Two of these stand in the sheet tub under a 100 kg benchtop robot, one at the front and one at the rear. They carry the base plate on the feet. Measure x from the bearer's middle and height from the tub's 1.2 mm steel floor.

The base plate's underside lies 70 mm up. It has M5 threads at x = ±100 and ±300, and its screws must go in from below, through 11 mm holes in the floor. The feet sit at x = ±378. Each screws into an M10 rivet nut with a 13 mm shank, which grips 1 to 3.5 mm of metal, floor included. At the rear, three cables cross at x = -320, 80 and 150, 17 mm up, in grommets for 16 mm holes. At the front, another cable passes one end, beyond x = 400.

On an uneven bench two diagonal feet may carry everything, 490 N each. We build 600 bearers a year.

The bearer has to span 70 mm of height, leave room for screws inside and weld to a steel floor. A rectangular steel tube does all three, so I saw 40 x 70 x 2 mm S235 tube to 790 mm, drill it and powder coat it with the tub. The ends stop at least 5 mm short of the passing cable.

The 2 mm wall follows from the rivet nut: with the floor it makes 3.2 mm, inside the 3.5 mm grip. A 3 mm wall would make 4.2 mm.

Strength is ample. A foot pushes with 490 N, 78 mm outside the nearest plate screw: 490 x 78 = 38,000 N mm. Over about 6,600 mm³ at the drilled section that is 6 MPa.

Each plate screw has a 5.5 mm hole in the top wall and a 10 mm hole below it, which passes the 8.5 mm head and the key. The 16 mm cable holes go through every bearer, so one part serves front and rear.

The model, in OpenSCAD:

```openscad
// Bearer.

$fn = 96;

BOTTOM = 46.8;
TUB_T = 1.2;
DECK = 126;
PLATE_T = 8;
FLOOR = BOTTOM + TUB_T;
UNDER = DECK - PLATE_T;
FOOT_X = 378;
BEARER_HALF = 395;
BEARER_W = 40;
BEARER_WALL = 2;
BEARER_SCREWS = [-300, -100, 100, 300];
MAINS_X = -320;
BASE_X = 80;
PORTS_X = 150;
BASE_GROMMETS = [MAINS_X, BASE_X, PORTS_X];
CABLE_WAY = FLOOR + 17;
height = UNDER - FLOOR;
eps = 0.01;

module bore(d, z0, z1, xs) {
    for (x = xs)
        translate([x, 0, z0 - eps])
            cylinder(d = d, h = z1 - z0 + 2 * eps);
}

module rect(a0, a1, b0, b1, r) {
    offset(r) offset(delta = -r)
        translate([a0, b0])
            square([a1 - a0, b1 - b0]);
}

module profile() {
    difference() {
        rect(-BEARER_W / 2, BEARER_W / 2, 0, height, 2 * BEARER_WALL);
        rect(-BEARER_W / 2 + BEARER_WALL, BEARER_W / 2 - BEARER_WALL,
             BEARER_WALL, height - BEARER_WALL, BEARER_WALL);
    }
}

difference() {
    translate([-BEARER_HALF, 0, 0])
        rotate([90, 0, 90])
            linear_extrude(2 * BEARER_HALF)
                profile();
    bore(13, 0, BEARER_WALL, [-FOOT_X, FOOT_X]);
    bore(5.5, height - BEARER_WALL, height, BEARER_SCREWS);
    bore(10, 0, BEARER_WALL, BEARER_SCREWS);  // for screw and key
    for (x = BASE_GROMMETS)
        translate([x, 0, CABLE_WAY - FLOOR])
            rotate([90, 0, 0])
                cylinder(d = 16, h = BEARER_W + 2 * eps, center = true);
}
```
